The tool rotation of a robot passes along a row of three spur gears in the side of the wrist. This is the third, which hands the drive to a small cross shaft.

1. Mate: an idler of module 2, 33 teeth, 20° pressure angle and 14 mm face, 56 mm away. The row must end at the speed it starts with; the first gear has 23 teeth.
2. Shaft: 15 mm, with a shoulder of 20 mm and a circlip 14 mm from it. A parallel key 5 x 5 x 14 stands 2 mm out of the shaft.
3. Torque up to 33 N m, reversing, at about 3,700 rpm.
4. Little backlash; oil lubrication; life of the robot.
5. 2,000 pieces a year.

Equal speed at both ends of the row means 23 teeth here too, and the distance agrees: (23 + 33) x 2 / 2 = 56 mm. The gear is 50 mm across the tips.

33 N m at a pitch radius of 23 mm is 1.43 kN. With a form factor of about 0.33, the tooth root sees 1,430 / (14 x 2 x 0.33) = 155 MPa. That suits case-hardened 16MnCr5, which also gives hard flanks for reversing at speed. The teeth are hobbed, and honed after hardening to bring backlash and noise down.

The face is 14 mm, the full length between shoulder and circlip, so the gear needs no spacer. One keyway is broached through the 15 mm bore. The key presses with 4.4 kN on 14 x 2 mm, about 157 MPa, and the steel can take it. Above the keyway 10.7 mm remain to the tooth roots, so it does not weaken the rim.

CAD program (CadQuery, mm):

```python
"""Last side gear."""

import math
import cadquery as cq

LEAD_IN = 0.5
BACKLASH = 0.12
MODULE, COUNT, BORE = 2, 23, 15
SPUR_FACE = 14
KEY_WIDE, KEY_HIGH, KEY_SUNK = 5, 5, 3  # DIN 6885-1 B


def polar(r, angle):
    return r * math.cos(math.radians(angle)), r * math.sin(math.radians(angle))


def teeth(module, count, backlash=BACKLASH, tip=1.0, root=1.25):
    """Involute teeth of 20 degrees, the first on the x axis."""
    r = module * count / 2
    base, top, floor = r * math.cos(math.radians(20)), r + tip * module, r - root * module

    def involute(radius):
        a = math.acos(min(base / radius, 1))
        return math.tan(a) - a

    def half(radius):
        return math.degrees((math.pi * module / 2 - backlash) / (2 * r) + involute(r) - involute(radius))

    middle = (base + top) / 2
    outline = cq.Workplane("XY").moveTo(*polar(floor, -half(base)))
    for k in range(count):
        mid, after = 360 * k / count, 360 * (k + 1) / count
        outline = (
            outline.lineTo(*polar(base, mid - half(base)))
            .threePointArc(polar(middle, mid - half(middle)), polar(top, mid - half(top)))
            .threePointArc(polar(top, mid), polar(top, mid + half(top)))
            .threePointArc(polar(middle, mid + half(middle)), polar(base, mid + half(base)))
            .lineTo(*polar(floor, mid + half(base)))
            .threePointArc(polar(floor, (mid + after) / 2), polar(floor, after - half(base)))
        )
    return outline.close()


tip_radius, bore_radius = MODULE * (COUNT + 2) / 2, BORE / 2
keyway_reach = round(bore_radius + KEY_HIGH - KEY_SUNK + 0.3, 1)

# The bore and the 45 degree lead-ins; the outer cones meet outside the teeth
blank = (
    cq.Workplane("XZ")
    .polyline([
        (bore_radius + LEAD_IN, 0),
        (tip_radius - LEAD_IN, 0),
        (tip_radius - LEAD_IN + SPUR_FACE / 2, SPUR_FACE / 2),
        (tip_radius - LEAD_IN, SPUR_FACE),
        (bore_radius + LEAD_IN, SPUR_FACE),
        (bore_radius, SPUR_FACE - LEAD_IN),
        (bore_radius, LEAD_IN),
    ])
    .close()
    .revolve(360, (0, 0, 0), (0, 1, 0))
)

keyway = cq.Workplane("XY").box(keyway_reach, KEY_WIDE, SPUR_FACE, centered=(False, True, False))

result = teeth(MODULE, COUNT).extrude(SPUR_FACE).intersect(blank).cut(keyway)
```
